Needed: two a year, as the left side of an indoor rover's parcel body. Sizes are from the wall's lower rear corner, x forward and z up.

- Roof: top at z = 200, ending at x = 264, with 56 mm tabs at x = 64 and 186.
- Floor: 8 mm thick from z = 0, with tabs just under 56 mm at x = 64, 186 and 328.
- Bulkhead: 8 mm thick at x = 258, with a 60 mm tab centred at z = 100.
- A lifting lid rests on the wall's edge from the roof's end, falling at 37° to x = 400. Two fingers must get under it, about 146 mm down the slope.
- Rear-wall angles: M3 at x = 16, z = 71 and 125.
- Button pod outside: screws at x = 24 and 84, z = 139 and 183; leads at x = 54, z = 143.
- The electronics bay, below z = 63 at the front, needs air.
- Load: half of a 102 N rover lifted by its body, through a 6 mm cargo floor at z = 53.

One flat panel can hold all these neighbours if each has its own slot or hole, so it is laser-cut from 8 mm plywood.

The outline follows the roof and then the 37° lid line, down to a 97.5 mm nose. Slots are 0.2 mm longer than 56 and 60 mm tabs, so the roof and bulkhead locate themselves while the glue sets. The cargo floor's edge is glued to the inner face. Over some 230 x 6 mm, 51 N is only 0.04 MPa.

A notch 32 mm wide and 13 mm deep in the sloping edge lets two fingers under the lid. The pod's leads pass through an 18 mm hole, which takes a grommet. Its four screws, like those of the angles, have 3.4 mm holes.

The lower of two 82 x 8 mm slots, at z = 44, opens into the electronics bay. The upper slot and a small window lie above it.

The part in build123d (millimetres):

```python
"""Left wall. A side wall with the finger notch, and the holes for the stop pod and its leads.

Drawn flat, with its outer face on z = 0. x = 0 is the middle of its length, 200 mm ahead of the lower rear corner; y is the height above its lower edge."""

import math
from build123d import *

def tan(degrees):
    return math.tan(math.radians(degrees))


def corners(x_pitch, y_pitch, centre=(0, 0)):
    return [(centre[0] + i * x_pitch / 2, centre[1] + k * y_pitch / 2) for i in (-1, 1) for k in (-1, 1)]


PLY = 8  # set to the sheet in hand, and the slots follow
PLAY = 0.2  # of a tab in its slot
CLEAR = {2.5: 2.9, 3: 3.4, 4: 4.5}  # clearance hole by screw
BASE_Z = 75
BASE_TOP = BASE_Z + PLY
BODY_L = 400
BODY_H = 200
FRONT, REAR = BODY_L / 2, -BODY_L / 2
ROOF_TOP = BASE_TOP + BODY_H
ROOF_FRONT = 64
SLOPE = 37
NOSE_H = BODY_H - (FRONT - ROOF_FRONT) * tan(SLOPE)
TAB, TAB_X = 56, (-136, -14, 128)  # the floor has all three, the roof the first two
BULKHEAD_X = 58
SIDE_TAB = 60  # the bulkhead's, halfway up the side wall
VENT_X, VENT_L, VENT_H = 131, 82, (44, 84)  # heights above the base
WINDOW = [(90, 118), (119, 118), (119, 125), (90, 147)]
GRIP_AT, GRIP = 146, (32, 26)  # a notch for two fingers under the lid's left edge, measured from the ridge
ANGLE_SIDE_HOLE = 8
ANGLE_Z = (154, 208)
POD, POD_X, POD_TOP = (68, 42, 62), -146, ROOF_TOP - PLY
POD_RIB = (8, 10)
POD_FIXINGS = corners(POD[0] - POD_RIB[0], 44, (0, -POD[2] / 2))  # along the wall and down from the pod's top
POD_LEADS_Z = POD_TOP - 49
GROMMET_HOLE = 18


def make_side_wall():
    with BuildPart() as wall:
        with BuildSketch():
            Polygon((REAR, 0), (FRONT, 0), (FRONT, NOSE_H), (ROOF_FRONT, BODY_H), (REAR, BODY_H), align=None)
            with Locations(*[(x, 0) for x in TAB_X], *[(x, BODY_H) for x in TAB_X[:2]]):
                Rectangle(TAB + PLAY, 2 * PLY, mode=Mode.SUBTRACT)
            with Locations((BULKHEAD_X, BODY_H / 2)):
                Rectangle(PLY + PLAY, SIDE_TAB + PLAY, mode=Mode.SUBTRACT)
            with Locations(*[(VENT_X, h) for h in VENT_H]):
                Rectangle(VENT_L, PLY, mode=Mode.SUBTRACT)
            Polygon(*WINDOW, align=None, mode=Mode.SUBTRACT)
        extrude(amount=PLY)
        with Locations(*[(REAR + PLY + ANGLE_SIDE_HOLE, z - BASE_TOP) for z in ANGLE_Z]):
            Hole(CLEAR[3] / 2)
    return wall.part


side_wall = make_side_wall()
with BuildPart() as wall:
    add(side_wall)
    with BuildSketch():
        with Locations(Pos(ROOF_FRONT, BODY_H) * Rot(0, 0, -SLOPE) * Pos(GRIP_AT, 0)):
            RectangleRounded(*GRIP, PLY)
        with Locations((POD_X, POD_LEADS_Z - BASE_TOP)):
            Circle(GROMMET_HOLE / 2)
    extrude(amount=PLY, mode=Mode.SUBTRACT)
    with Locations((POD_X, POD_TOP - BASE_TOP)), Locations(*POD_FIXINGS):
        Hole(CLEAR[3] / 2)

result = wall.part
```
